A fuel tap's body links tank, plug, cup and hose elbow, in petrol at 30 kPa; 200,000 a year. From where spindle axis X crosses the vertical cup axis, the M10 x 1 tank boss lies on an axis starting at X -5 and rising 18°, its face 20.5 mm along, with a 9 mm locknut before it, and taking 11 to 16 mm of thread; the plug's lining is a cone of 9.8 mm at X 0, 10° a side, from X -4.2 to 3.4, with a key 2 mm wide on each side, 10.2 mm across the two at the small end; journals of 11.94 and 13.94 mm meet at X 14, with an M4 stop screw at X 18. The cup's M16 x 1 neck ends 11.5 mm down, under a filter with a 13.1 x 2 mm rim and 5.1 mm nipple; the elbow's 11.9 x 1.4 mm collar, with a flat 5.5 mm below its axis, seats 15 mm sideways and 7 mm down, and 100 N acts on the handle at X 31, 28 mm down.

So many crossing passages call for a casting. Zinc alloy 3 is die cast, parted through the axes of inlet, barrel and cup. The 10° seat leaves its core freely and is used as cast.

The stem ends 35.2 mm along its axis, which puts 14.7 mm into the boss. The handle load acts 63 mm from the tank face along the stem: 6.3 N m over 53.5 mm³ is about 120 MPa at the thread root with a 5.8 mm bore. Yield is about 221 MPa, so the thread relief gets a full 1 mm radius.

The bores are 12 and 14 mm, with chamfered mouths to lead in the O-ring and spindle. A boss on the barrel gives the stop screw 6 mm of thread. Under the seat's 1.7 mm wall, a ring-shaped gallery collects fuel round a central down pipe and leads it to the side outlet. That outlet's rim, 14.2 mm outside, is rolled in to 10.8 mm to hold the collar.

CAD program (CadQuery, mm):

```python
"""Body."""

import cadquery as cq
from math import cos, radians, sin, sqrt, tan

DRAFT, BLEND = 1.5, 0.8
LEAD_IN, LEAD_L = 0.4, 0.7  # at the mouth of each bore that an O-ring slides into
BARREL_D0, BARREL_D1 = 14.6, 17.6
FLANGE_D, FLANGE_X, FACE_X = 22.5, 21, 23
SOCKET_D, SOCKET_Z = 23, -22.5
COLUMN_W, SHOULDER_Z = 14, -7
BOSS_D, BOSS_X, BOSS_Z = 7.4, 18, 13
INLET_X, INLET_TILT, INLET_L = -5, 18, 35.2
INLET_THREAD, PITCH, INLET_CHAMFER, INLET_BORE = 10, 1, 1, 5.8
NECK_D, NECK_L = 12.5, 11.3
PAD_D, PAD_AT, PAD_Y = 3.5, 7.5, 6.4
INLET_BORE_END = 2.2
RELIEF_D, RELIEF_R = 8.7, 1  # full-radius thread relief
SEAT_D, SEAT_X0, SEAT_X1, SEAT_WALL, TAPER = 9.8, -4.2, 3.4, 1.7, 10  # diameter at the port; degrees a side
CHAMBER_D, CHAMBER_X, CHAMBER_R = 8, -8.6, 2
KEY_D, KEY_W, KEY_PLAY = 10.2, 2, 0.1  # at the small end: two keys stop the packing and keep it from turning
SEAL_BORE, GUIDE_BORE, GUIDE_X = 12, 14, 14
PORT_D = 3.5
CUP_BORE, CUP_BORE_Z, CUP_SINK = 19.75, -20.3, 16.3
CUP_THREAD, CUP_THREAD_Z, ROOF_Z = 16, -13, -11.5
RECESS_D, RECESS_Z, RECESS_LEAD = 12.8, -9.9, 0.25
GALLERY_D, GALLERY_Z, PIPE_D, PIPE_BORE, PIPE_Z = 11.2, -5.5, 6.8, 4.8, -7
OUTLET_Z, OUTLET_D, OUTLET_L = -7, 14.2, 17.8
LIP_D, LIP_AT = 10.8, 16.4
COLLAR_D = 12.2
COLLAR_AT = 15
COLLAR_FLAT = 5.5  # from the outlet's axis down to the flat that keys the elbow
GLAND_D, GLAND_AT = 9.3, 12.5
SPIGOT_D, SPIGOT_AT, SPIGOT_PLAY = 7, 9, 0.1  # the spigot's end centres the elbow in its O-ring
WAY_D, WAY_AT = 4.4, 4.6
SCREW_D = 4
UPRIGHT = cq.Plane.XY()
BARREL = cq.Plane((0, 0, 0), (0, 0, -1), (1, 0, 0))
TILT = radians(INLET_TILT)
INLET = cq.Plane((INLET_X, 0, 0), (sin(TILT), 0, cos(TILT)), (-cos(TILT), 0, sin(TILT)))
BOSS = cq.Plane((BOSS_X, 0, 0), (1, 0, 0), (0, 0, 1))
OUTLET = cq.Plane((0, 0, OUTLET_Z), (0, 0, -1), (0, -1, 0))


def slope(length, angle=DRAFT):
    """What a diameter gains over a length, at this angle a side."""
    return 2 * length * tan(radians(angle))


def seat_d(x):
    return SEAT_D + slope(x, TAPER)


def section(plane):
    """A workplane through the plane's normal: x is the radius, y the height."""
    return cq.Workplane(cq.Plane(plane.origin, plane.xDir, plane.yDir * -1))


def turned(plane, *corners):
    """A solid of revolution about the plane's normal. Corners are (diameter, height) or (diameter, height, radius)."""
    points = [(d / 2, h) for d, h, *_ in corners]
    profile = cq.Sketch().polygon([*points, points[0]])
    for d, h, *radius in corners:
        if radius:
            nearest = cq.selectors.NearestToPointSelector((d / 2, h, 0))
            profile = profile.reset().vertices(nearest).fillet(radius[0]).reset()
    return section(plane).placeSketch(profile).revolve(360, (0, 0, 0), (0, 1, 0))


def rod(plane, *corners):
    """The same, closed to the axis at both ends."""
    return turned(plane, (0, corners[0][1]), *corners, (0, corners[-1][1]))


def cone(diameter, x0, x1, more=0):
    """A length of the seat's taper, with more added to its diameter."""
    return rod(BARREL, (diameter(x0) + more, x0), (diameter(x1) + more, x1))


def blended(body, part, radius, x_min=-FACE_X, x_max=FACE_X):
    """The union of two solids, with a fillet where their skins meet between these x."""
    old = cq.Compound.makeCompound(body.edges().vals() + part.edges().vals())

    def is_joint(edge):
        if not x_min <= edge.positionAt(0.5).x <= x_max:
            return False
        return any(cq.Vertex.makeVertex(*p.toTuple()).distance(old) > 1e-3 for p in edge.positions([0.3, 0.6]))

    return body.union(part).edges().filter(is_joint).fillet(radius)


def barrel():
    """Barrel, end flange and screw boss. Its blind end is flush with the cup socket."""
    part = blended(
        rod(BARREL, (BARREL_D0, -SOCKET_D / 2 - 1), (BARREL_D1, FLANGE_X - 0.3, 1), (FLANGE_D, FLANGE_X, 0.3), (FLANGE_D, FACE_X, 0.3)),
        rod(BOSS, (BOSS_D + slope(BOSS_Z, 0.5), 0), (BOSS_D, BOSS_Z, 0.3)),
        BLEND,
    )
    limits = (
        cq.Workplane()
        .cylinder(2 * FLANGE_D, SOCKET_D / 2)
        .union(cq.Workplane().box(2 * FACE_X, 2 * FLANGE_D, 2 * FLANGE_D, centered=(False, True, True)))
    )
    return part.intersect(limits)


def body_outside():
    """The body's cast skin, without the inlet's stem and the outlet's lip."""
    wide = SOCKET_D / 2 + 1
    half = [(wide, SOCKET_Z), (wide, SHOULDER_Z - 1), (COLUMN_W / 2, SHOULDER_Z), (COLUMN_W / 2, 0)]
    column = (
        cq.Sketch()
        .polygon([*half, *[(-y, z) for y, z in reversed(half)], half[0]])
        .vertices(cq.selectors.BoxSelector((-wide, SHOULDER_Z - 0.1, -1), (wide, SHOULDER_Z + 0.1, 1)))
        .fillet(BLEND)
        .reset()
    )
    body = (
        cq.Workplane("YZ", origin=(-wide, 0, 0))
        .placeSketch(column)
        .extrude(2 * wide)
        .intersect(rod(UPRIGHT, (SOCKET_D, SOCKET_Z, 0.4), (SOCKET_D, 0)))
        .edges("|Z")
        .edges("<X")
        .fillet(1)
    )
    body = blended(body, barrel(), 2, COLUMN_W / 2, wide)
    body = blended(body, rod(INLET, (NECK_D, 0), (NECK_D, NECK_L, 0.4)), BLEND / 2)
    body = blended(body, rod(OUTLET, (OUTLET_D + slope(LIP_AT, 1), 0), (OUTLET_D, LIP_AT)), 0.6)
    pad = cq.Plane(INLET.toWorldCoords((0, 0, PAD_AT)), (1, 0, 0), (0, -1, 0))
    return body.union(rod(pad, (PAD_D + 1, 0), (PAD_D, PAD_Y)))  # ejector pad


def cup_gallery():
    """The screen's recess, the clean side above it, round the down pipe and under the seat's wall, and the pipe's bore."""
    gallery = turned(UPRIGHT, (0, ROOF_Z), (RECESS_D + 2 * RECESS_LEAD, ROOF_Z), (RECESS_D + 0.05, ROOF_Z + 0.5), (RECESS_D, RECESS_Z), (GALLERY_D, RECESS_Z),
                     (GALLERY_D - 0.3, GALLERY_Z, 0.5), (PIPE_D + 0.3, GALLERY_Z), (PIPE_D, RECESS_Z), (0, RECESS_Z))
    pipe = rod(UPRIGHT, (PIPE_BORE + 0.5, RECESS_Z), (PIPE_BORE + 0.05, RECESS_Z + 0.4), (PIPE_BORE - 0.1, PIPE_Z), (PORT_D + 0.15, PIPE_Z + 0.4), (PORT_D - 0.1, -PORT_D))
    return gallery.cut(cone(seat_d, CHAMBER_X, GUIDE_X, 2 * SEAT_WALL)).union(pipe)


def keyed_seat(play):
    """The packing's outside, or with play at its keys the seat that takes it."""
    keys = cq.Sketch().rect(KEY_W + 2 * play, KEY_D + 2 * play).vertices().fillet(0.5).reset()
    return (
        cq.Workplane(BARREL)
        .workplane(offset=SEAT_X0)
        .placeSketch(keys)
        .extrude(SEAT_X1 - SEAT_X0, taper=-2)
        .union(cone(seat_d, SEAT_X0, SEAT_X1))
    )


def seat_core():
    """The seat and the inlet chamber behind it."""
    return keyed_seat(KEY_PLAY).union(rod(BARREL, (CHAMBER_D - slope(SEAT_X0 - CHAMBER_X, 3), CHAMBER_X, CHAMBER_R), (CHAMBER_D, SEAT_X0)))


def inlet_bore():
    return rod(INLET, (INLET_BORE, INLET_BORE_END), (INLET_BORE, INLET_L))


def inlet_stem():
    """The threaded stem. Its relief runs round into the neck's face."""
    middle = RELIEF_D / 2 + RELIEF_R
    relief_end = NECK_L + RELIEF_R + sqrt(RELIEF_R**2 - (middle - INLET_THREAD / 2) ** 2)
    return (
        section(INLET)
        .moveTo(0, NECK_L)
        .lineTo(middle, NECK_L)
        .threePointArc((RELIEF_D / 2, NECK_L + RELIEF_R), (INLET_THREAD / 2, relief_end))
        .lineTo(INLET_THREAD / 2, INLET_L - INLET_CHAMFER)
        .lineTo(INLET_THREAD / 2 - INLET_CHAMFER, INLET_L)
        .lineTo(0, INLET_L)
        .close()
        .revolve(360, (0, 0, 0), (0, 1, 0))
    )


def spigot_d(along):
    """The elbow's spigot is SPIGOT_D under its O-ring, and drafted."""
    return SPIGOT_D + slope(along - (GLAND_AT + COLLAR_AT) / 2, 2)


def outlet_bore():
    """The socket of the elbow: one pin casts pilot, gland and collar seat true to each other."""
    floor = SPIGOT_AT - 0.3
    bore = rod(OUTLET, (WAY_D - slope(floor - WAY_AT, 2), WAY_AT, 0.5), (WAY_D, floor), (spigot_d(floor) + SPIGOT_PLAY, floor), (spigot_d(GLAND_AT) + SPIGOT_PLAY, GLAND_AT),
               (GLAND_D - 0.1, GLAND_AT), (GLAND_D, COLLAR_AT - LEAD_L), (GLAND_D + 2 * LEAD_IN, COLLAR_AT), (COLLAR_D, COLLAR_AT), (COLLAR_D + 0.1, LIP_AT))
    above_flat = cq.Workplane(origin=(0, 0, OUTLET_Z - COLLAR_FLAT - SPIGOT_PLAY)).box(
        2 * COLLAR_D, 2 * OUTLET_L, 2 * COLLAR_D, centered=(True, True, False)
    )
    return bore.intersect(above_flat)


def rolled_lip():
    """The rim of the outlet boss, turned in over the elbow's collar."""
    return turned(OUTLET, (COLLAR_D + 0.1, LIP_AT), (OUTLET_D, LIP_AT), (LIP_D + 1, OUTLET_L, 0.5), (LIP_D, OUTLET_L), (LIP_D, LIP_AT))


tap_hole = CUP_THREAD - PITCH
body = body_outside().union(inlet_stem()).union(rolled_lip())
# seat, O-ring bore and spindle guide
body = body.cut(seat_core())
body = body.cut(rod(BARREL, (SEAL_BORE, SEAT_X1), (SEAL_BORE, GUIDE_X - LEAD_L), (SEAL_BORE + 2 * LEAD_IN, GUIDE_X), (GUIDE_BORE, GUIDE_X),
                    (GUIDE_BORE, FACE_X - LEAD_L), (GUIDE_BORE + 2 * LEAD_IN, FACE_X)))
# cup socket
body = body.cut(rod(UPRIGHT, (CUP_BORE, SOCKET_Z), (CUP_BORE, CUP_BORE_Z), (CUP_SINK, CUP_BORE_Z), (CUP_THREAD, CUP_BORE_Z + (CUP_SINK - CUP_THREAD) / 2),
                    (CUP_THREAD, CUP_THREAD_Z), (tap_hole, CUP_THREAD_Z), (tap_hole, ROOF_Z)))
# fuel passages and the screw's hole
body = body.cut(inlet_bore()).cut(cup_gallery()).cut(outlet_bore())
body = body.cut(rod(BOSS, (SCREW_D, 0), (SCREW_D, BOSS_Z)))

result = body
```
